- Closes the front of a bench machine's sheet-steel base, carries two push buttons and frames a recess for a connector panel.
- Datum: middle of the width, top of the base floor, outer front face.
- The floor is at height 0. The side walls' inner faces are at 356.5 mm left and right, with a 1.5 mm inside radius where they meet the floor.
- The steel deck rests at height 127 mm. Its front lip hangs 0.5 mm ahead of the datum face, down to 110.5 mm.
- Recess: 446 mm wide, from the floor to 56 mm high. The separate connector panel stands 18 mm behind the datum face, is 1.5 mm thick and needs side walls beside it.
- Buttons: M19 body, 22 mm head, at 178 mm left and right, height 83 mm.
- Load: hands pressing buttons and leaning on the deck's edge.
- Becomes one permanent piece with the floor and walls. 300 a year.

The front must join a steel shell for good, so it is the same weldable DC01 sheet, 1.5 mm thick, laser-cut with three bends. At 300 a year a press tool for the outline wouldn't pay.

The top lip turns back and reaches 14 mm behind the face. It stiffens the 713 mm span and gives the deck a ledge at 127 mm. Two returns fold back beside the recess and reach 19.5 mm behind the face, level with the back of the connector panel, so they close the recess's sides. Their faces stand 446 mm apart.

Slots of 4 x 1.5 mm at the recess's upper corners let the returns bend without tearing the face. The lower outer corners have a 1.5 mm radius, to sit in the shell's bends. The button holes are 19.2 mm, and the 22 mm heads cover them.

The part in CadQuery (millimetres):

```python
"""Base front. Origin: on the bench under the middle of the base, z up; the brief's datum lies at (0, -288, 26.5)."""

import math

import cadquery as cq

BACK = (0, 1, 0)
UP = (0, 0, 1)
BOTH = (-1, 1)
SHEET = 1.5
BASE_W = 720
BASE_D = 580
FLOOR_Z = 25
DECK_Z = 155
SHELL_X = BASE_W / 2 - 2
SHELL_Y = BASE_D / 2 - 2
FLOOR_TOP, DECK_UNDER = FLOOR_Z + SHEET, DECK_Z - SHEET
RECESS_X, RECESS_Z, PANEL_Y = 223, 82.5, -270
START_X = 178
START_Z = 109.5
BUTTON_HOLE = 19.2


def flange(start, out, up, high, length, t, radius):
    """A right-angle bend and its leg. start: where the bend starts on the flat's outer face; high: over that face; length: along out x up."""
    outer = radius + t
    k = math.sqrt(0.5)
    normal = cq.Vector(out).cross(cq.Vector(up))
    return (
        cq.Workplane(cq.Plane(origin=start, xDir=out, normal=normal))
        .moveTo(0, 0)
        .threePointArc((outer * k, outer - outer * k), (outer, outer))
        .lineTo(outer, high)
        .lineTo(radius, high)
        .lineTo(radius, outer)
        .threePointArc((radius * k, outer - radius * k), (0, t))
        .close()
        .extrude(length)
    )


def upright(y):
    """A workplane at y, in x and z, that extrudes toward the front."""
    return cq.Workplane("XZ", origin=(0, y, 0))


half, edge = SHELL_X - SHEET, RECESS_X + 2 * SHEET
top = DECK_UNDER - 2 * SHEET
inside = SHEET - SHELL_Y

front = (
    upright(inside)
    .center(0, (FLOOR_TOP + top) / 2)
    .rect(2 * half, top - FLOOR_TOP)
    .extrude(SHEET)
    .edges("|Y")
    .edges("<Z")
    .fillet(SHEET)
)
recess = upright(inside).center(0, (FLOOR_Z + RECESS_Z) / 2).rect(2 * edge, RECESS_Z - FLOOR_Z).extrude(SHEET)
# bend reliefs beside the recess
reliefs = upright(inside).pushPoints([(s * edge, RECESS_Z - SHEET / 2) for s in BOTH]).slot2D(4, SHEET).extrude(SHEET)
buttons = upright(inside).pushPoints([(s * START_X, START_Z) for s in BOTH]).circle(BUTTON_HOLE / 2).extrude(SHEET)
front = front.cut(recess).cut(reliefs).cut(buttons)

deck_flange = flange((half, -SHELL_Y, top), UP, BACK, 14, 2 * half, SHEET, SHEET)
side_flange = flange(
    (edge, -SHELL_Y, RECESS_Z - SHEET),
    (-1, 0, 0),
    BACK,
    SHELL_Y + PANEL_Y + SHEET,
    RECESS_Z - SHEET - FLOOR_TOP,
    SHEET,
    SHEET,
)

result = front.union(deck_flange).union(side_flange).union(side_flange.mirror("YZ"))
```
